A robot drags cartons from a shelf onto a flat sheet-metal floor. They may arrive off centre. One guide on each side must centre them.

- Datum: the floor's centreline and top; y = 0 at the rear fixing, cartons enter from +y.
- Fixings: M5 threads in the floor at x ±176.5, y 0 and 200.
- The floor ends at x ±190 and y 476.
- Cartons are 300 to 330 wide and up to 50 kg. They come in between two arms whose faces stand at x ±215.
- Cable-chain links travel along y over x 211 to 227, 16 mm above the floor.
- On each side a bearing block stands from x 221 outward, over y 280 to 350, up to 13 mm above the floor. A stud head on it reaches in to x 218 at y 315.
- A jammed carton corner presses with up to 700 N, square to the guide's face, at any point.
- Cartons must slide past without tearing.
- Two per robot: 600 a year, left and right together.

The inner face runs straight at 165 from the centreline, so a 330 carton just passes. Toward the mouth it opens to 216, level with the arms, so no carton can catch behind the tip. The slope is 16°, with a 100 mm radius where it joins the straight, so that no corner there tears the card.

The guide is a flat 12 mm profile in 6061-T6. It presents a tall enough edge to a carton, yet stays 4 mm under the passing chain links. With plain through holes and no top or bottom, the same piece turned over serves the other side.

Beyond the front screw it stands free for 195 mm. A jam at the tip gives 700 N × 195 mm = 137 N m at that screw, where the bar is 23 wide: about 130 MPa, half the alloy's yield. From there it tapers to 3 mm at the tip. Its outer edge passes the bearing block 2 mm clear; only a hard jam near the tip bends it against the block, which then helps to hold it.

It is laser-cut, drilled, sanded, rounded and anodised. The laser leaves ridges and two sharp long edges on the inner face, which can cut the card. So that face is sanded smooth before anodising, and its edges are rounded to 1 mm. The rounding runs right round the outline, above and below alike, so the piece can still be turned over. The tip's corners have a radius of 1.4 mm, which leaves room for it.

The part in build123d (millimetres):

```python
"""Case guide, for the +x side. x = 0 is the floor's centreline and z = 0 its top; y = 0 lies 20 ahead of the rear fixing, toward the mouth."""

from build123d import *

CLEAR = {3: 3.4, 4: 4.5, 5: 5.5, 6: 6.6, 8: 9, 10: 11, 12: 13.5, 16: 17, 20: 20.5}
GUIDE_X, GUIDE_MOUTH, GUIDE_Y, GUIDE_W, GUIDE_T = 165, 216, (-40, 200, 375), 23, 12  # inner face, mouth, (back, knee, tip), width, thickness; a pair passes cartons to 330 wide
GUIDE_EDGE, GUIDE_TIP_R = 1, 1.4  # rounding of the long edges, which spares the card; the tip's corners must be rounder than that


def grid(xs, ys):
    return [(x, y) for x in xs for y in ys]


GUIDE_SCREWS = grid([GUIDE_X + GUIDE_W / 2], (GUIDE_Y[0] + 20, GUIDE_Y[1] - 20))


def outline(points):
    """A closed outline through corners (x, y) or (x, y, radius)."""
    with BuildSketch() as shape:
        with BuildLine():
            Polyline(*[p[:2] for p in points], close=True)
        make_face()
        for p in points:
            if len(p) > 2 and p[2] > 0:
                fillet(shape.vertices().sort_by_distance((p[0], p[1], 0))[0], p[2])
    return Sketch([f if f.normal_at().Z > 0 else -f for f in shape.faces()])


def holes(d, points):
    with Locations(*points):
        Circle(d / 2, mode=Mode.SUBTRACT)


(back, knee, tip), outer = GUIDE_Y, GUIDE_X + GUIDE_W
with BuildPart() as guide:
    with BuildSketch():
        add(outline([(GUIDE_X, back, 6), (outer, back, 6), (outer, knee, 60), (GUIDE_MOUTH + 3, tip - 45, 30), (GUIDE_MOUTH + 3, tip, GUIDE_TIP_R), (GUIDE_MOUTH, tip, GUIDE_TIP_R), (GUIDE_X, knee, 100)]))
        holes(CLEAR[5], GUIDE_SCREWS)
    extrude(amount=GUIDE_T)
    fillet([edge for face in guide.faces().filter_by(Plane.XY) for edge in face.outer_wire().edges()], GUIDE_EDGE)  # the inner face is sanded smooth before anodising

result = guide.part
```
